A walk-behind machine is steered by a tiller that also folds down. Two upright lugs on the steering socket carry its hinge; design that lug. We build 400 a year.

Datum is the hinge axis, x rearward, z up. The socket is 69.85 mm round, with its axis at x −35 and its flat top at z −45. The hinge runs in a tube of 31.75 mm outside diameter. A 9.5 mm cross pin on the tiller circles the hinge at 35 mm radius. The lug must stop it at 45° above the rearward line (parked) and at 20° below (fully down).

A gas spring of 600 N stands on an 8 mm pin at x 15.5, z −34.7, shared by both lugs. A position sensor takes two M3 screws at x −35.2, z −22.0 and x −43.7, z −27.3. Each lug has the space from 18.3 to 25.4 mm off the middle plane. Someone leaning on the handle puts 160 N m on the stops.

One flat piece can be hinge bracket, end stop and spring anchor together, so the lug is laser-cut from 6.35 mm S355. That thickness leaves 0.75 mm to the moving tiller beside it.

The stop is an arc-shaped notch at 35 mm radius, 10.6 mm wide, running from −19.1° to 44.1°. The head of the lug has a radius of 39 mm, so the notch is open at the rim. At the stops, 160 N m over 35 mm is 4.6 kN, or 2.3 kN a lug. The open rim leaves the pin 8.8 × 6.35 mm to bear on, and on that it is 41 MPa.

The notch is wider than the pin because the tube can sit 0.15 mm off centre in its hole. A notch of 9.6 mm would clear the pin by only 0.05 mm at its floor, so the pin could bind and jam the tiller between its stops. At 10.6 mm there is 0.5 mm under the pin. The arc is 0.9° shorter at each end to make up for the width, so the pin still stops at −20° and 45°.

The hinge hole is 32.05 mm, which lets the tube in for welding and leaves 13.7 mm of steel inside the notch. The spring's pin has its own lobe, with 6 mm round the hole. The foot is 48 mm long, which just fits on the round socket at that distance from the middle. The 8 mm hole is reamed and the sensor holes tapped after welding, so that they line up.

The model, in CadQuery:

```python
"""Tiller lug. The notch in its rim stops the tiller parked and fully down; the gas spring stands on its lobe.

Drawn flat in the machine's coordinates: the hinge axis is at x 1815, y 718; y here is the brief's z, and the thickness runs along z.
"""

import math
import cadquery as cq

T6 = 6.35
INCH = 25.4
WELD_PLAY = 0.3  # added to a cut hole that takes a welded boss
TILLER_RANGE = 65
STEER_X = 1780
SOCKET_TOP = 673
TILLER_HINGE = (1815, 718)
KNEE_BEND = 38
TILLER_PARK = 7  # degrees by which the tiller's stem leans back from upright when parked
STEM_ANGLE = 90 - TILLER_PARK
CRANK_ANGLE = STEM_ANGLE - KNEE_BEND
STOP_R = 35
STOP_D = 3 / 8 * INCH
NOTCH_W = 10.6  # leaves 0.5 under the stop pin, as the hinge's tube can sit 0.15 off centre in its hole
NOTCH_TRIM = math.degrees((NOTCH_W - STOP_D) / 2 / STOP_R)  # taken off each end of the notch's arc, so that the pin stops where it should
LUG_R = 39
LUG_ROOT = 48
TILLER_BOSS_D = 1.25 * INCH
STRUT_PIN = 8
STRUT_FOOT_R, STRUT_FOOT_ANGLE, STRUT_LOBE = 38, -66, 10
CAM_R = 30
SENSOR_ANGLE = 212
SENSOR_GAP = 1.5
SENSOR_HOLES = (10, 20)


def around(centre, radius, angle):
    """The point at a radius and an angle from a centre."""
    return centre[0] + radius * math.cos(math.radians(angle)), centre[1] + radius * math.sin(math.radians(angle))


def bearing_of(a, b):
    """Angle of the line from a to b."""
    return math.degrees(math.atan2(b[1] - a[1], b[0] - a[0]))


def spaced(centre, pitch, count=2):
    return [centre + pitch * (k - (count - 1) / 2) for k in range(count)]


STRUT_FOOT = around(TILLER_HINGE, STRUT_FOOT_R, STRUT_FOOT_ANGLE)
SENSOR_SCREWS = [around(TILLER_HINGE, CAM_R + SENSOR_GAP + along, SENSOR_ANGLE) for along in SENSOR_HOLES]


def belt(*wheels):
    """An outline laid anticlockwise over corners (x, y) and round centres (x, y, radius); a negative radius is hollow."""
    wheels = [(*wheel, 0)[:3] for wheel in wheels]
    spans = list(zip(wheels, wheels[1:] + wheels[:1]))
    normals = [bearing_of(a, b) - math.degrees(math.acos((a[2] - b[2]) / math.dist(a[:2], b[:2]))) for a, b in spans]
    outline = cq.Workplane("XY").moveTo(*around(wheels[0], wheels[0][2], normals[-1]))
    for k, (a, b) in enumerate(spans):
        come, leave = normals[k - 1], normals[k]
        if a[2]:
            wrap = (leave - come) % 360 if a[2] > 0 else -((come - leave) % 360)
            outline = outline.threePointArc(around(a, a[2], come + wrap / 2), around(a, a[2], leave))
        outline = outline.lineTo(*around(b, b[2], leave))
    return outline.close()


def arc_slot(centre, radius, start, end, width):
    """The outline of a round-ended slot along an arc, from a start angle to an end angle."""
    inner, outer, middle = radius - width / 2, radius + width / 2, (start + end) / 2
    return (
        cq.Workplane("XY")
        .moveTo(*around(centre, outer, start))
        .threePointArc(around(centre, outer, middle), around(centre, outer, end))
        .threePointArc(around(around(centre, radius, end), width / 2, end + 90), around(centre, inner, end))
        .threePointArc(around(centre, inner, middle), around(centre, inner, start))
        .threePointArc(around(around(centre, radius, start), width / 2, start - 90), around(centre, outer, start))
        .close()
    )


lug = belt(*[(x, SOCKET_TOP) for x in spaced(STEER_X, LUG_ROOT)], (*STRUT_FOOT, STRUT_LOBE), (*TILLER_HINGE, LUG_R)).extrude(T6)
notch = arc_slot(TILLER_HINGE, STOP_R, CRANK_ANGLE - TILLER_RANGE + NOTCH_TRIM, CRANK_ANGLE - NOTCH_TRIM, NOTCH_W).extrude(T6)

result = (
    lug.cut(notch)
    .faces(">Z")
    .workplane(origin=(0, 0, 0))
    .pushPoints([TILLER_HINGE])
    .hole(TILLER_BOSS_D + WELD_PLAY)
    .pushPoints([STRUT_FOOT])
    .hole(STRUT_PIN)
    .pushPoints(SENSOR_SCREWS)
    .hole(3)
)
```
